- Sets a cabinet thermostat from 0 to 60 °C. The fitter turns it with a screwdriver and reads it against ticks on the cover.
- Datum: the steel frame's front face, at the 7 °C setting. The dial moves 0.37 mm in and 0.05 mm out as it turns.
- Brass spindle: knurled, 5 mm in diameter, from 4.0 to 9.1 mm. Neither spindle nor frame is earthed, so the screwdriver must not reach them.
- A coil spring, 9 mm outside with 0.9 mm wire, stands on the frame and is 5 mm long when fitted. It pushes the dial forward with about 21 N.
- Rotation must end after 300°, against a frame tab 4 mm wide. The tab stands on the side of the 30 °C tick; its inner face is 7 mm from the axis and its top at 4.1 mm.
- The cover's hole is 10.6 mm wide. At the axis its underside is at 8.9 mm and its outside at 10.9 mm; both slope by 10.5°.
- 20,000 a year.

A screwdriver touches this part while unearthed metal lies behind it, so it must insulate. I mould it in flame-retardant PA6. The spindle's bore is blind, and 2 mm of plastic remains between it and the screwdriver slot. The bore is 4.92 mm for the 5 mm knurl; this press fit carries the spring's 21 N.

The knob is 10 mm in diameter, which leaves about 0.3 mm all round in the cover. Its face stands 1.6 mm beyond the cover's surface at the axis. The slot is 1 mm wide and 1.4 mm deep and ends in an arrowhead, so it also serves as the pointer.

Behind the cover a 17 mm flange backs the hole and takes the spring. A 6.9 mm boss centres the coil, whose inside is 7.2 mm.

A lug 3 mm deep hangs from the flange. Its two faces stand at 360 - 300 = 60° to each other and are set in by 2 mm, half the tab's width, so they meet the tab flat. With the dial fully in, the flange still clears the tab by 0.5 mm.

CAD program (build123d, mm):

```python
"""Dial. z = 0 is the flange's rear face, 5 mm in front of the steel frame's front face; +z points out through the cover.
F_ values count forward from a plane 89 mm behind the frame's front face; F_FRAME is the frame's rear face.
The arrow points along +x and the lug lies opposite; the lug meets the frame's tab at both ends of the scale."""

from contextlib import contextmanager
from math import cos, radians, sin
from build123d import *

DRAFT = 0.6
BLEND = 0.5
PLAY = 0.15
F_FRAME = 87
KNURL_D = 5
SPINDLE_L = 11.5
STOP_R = 7
STOP_W = 4
COIL_D = 9
COIL_WIRE = 0.9
DIAL_D, FLANGE_D, FLANGE_T, F_FLANGE, F_DIAL = 10, 17, 1.5, 94, 101.5
SWEEP = 300
F_SPINDLE = F_FRAME - 0.4


@contextmanager
def pad(start, end, draft=0, on=Plane.XY, blend=0, mode=Mode.ADD):
    """Sketch and extrude from one level of a plane to another; draft narrows it on the way, blend rounds its far edges."""
    with BuildSketch(mode=Mode.PRIVATE) as sketch:
        yield
    faces = [face if face.normal_at().Z > 0 else -face for face in sketch.sketch.faces()]
    solid = extrude(faces, abs(end - start), taper=draft, mode=Mode.PRIVATE)
    if blend:
        solid = solid.fillet(blend, solid.edges().group_by(Axis.Z)[-1])
    add(on.offset(start).location * (solid if end > start else solid.mirror(Plane.XY)), mode=mode)


def pocket(start, end, draft=0, on=Plane.XY, blend=0):
    return pad(start, end, draft, on, blend, Mode.SUBTRACT)


def outline(corners, mode=Mode.ADD):
    """A polygon of (x, y) or (x, y, corner radius)."""
    face = Face(Wire.make_polygon([corner[:2] for corner in corners]))
    for x, y, radius in (corner for corner in corners if len(corner) == 3):
        face = face.fillet_2d(radius, [face.vertices().sort_by_distance((x, y, 0))[0]])
    add(face if face.normal_at().Z > 0 else -face, mode=mode)


def mirrored(half):
    return half + [(x, -y, *radius) for x, y, *radius in reversed(half)]


def turned(x, y, angle):
    return x * cos(radians(angle)) - y * sin(radians(angle)), x * sin(radians(angle)) + y * cos(radians(angle))


half_lug = (360 - SWEEP) / 2
with BuildPart() as dial:
    with pad(FLANGE_T, F_DIAL - F_FLANGE, DRAFT, blend=BLEND):
        Circle(DIAL_D / 2)
    with pad(0, FLANGE_T):
        Circle(FLANGE_D / 2)
    with pad(0, -1):
        Circle(COIL_D / 2 - COIL_WIRE - PLAY)
    with pad(0, -3):
        with Locations((-STOP_W / 2 / sin(radians(half_lug)), 0)):
            outline([(0, 0), turned(-FLANGE_D, 0, -half_lug), turned(-FLANGE_D, 0, half_lug)])
        Circle(FLANGE_D / 2, mode=Mode.INTERSECT)
        Circle(STOP_R - 0.5, mode=Mode.SUBTRACT)
    with pocket(-1, F_SPINDLE + SPINDLE_L - F_FLANGE):
        Circle(KNURL_D / 2 - 0.04)
    with pocket(F_DIAL - F_FLANGE, F_DIAL - F_FLANGE - 1.4):
        outline(mirrored([(-2.6, -0.5), (1.4, -0.5), (1.4, -0.9), (2.9, -0.2)]))

result = dial.part
```
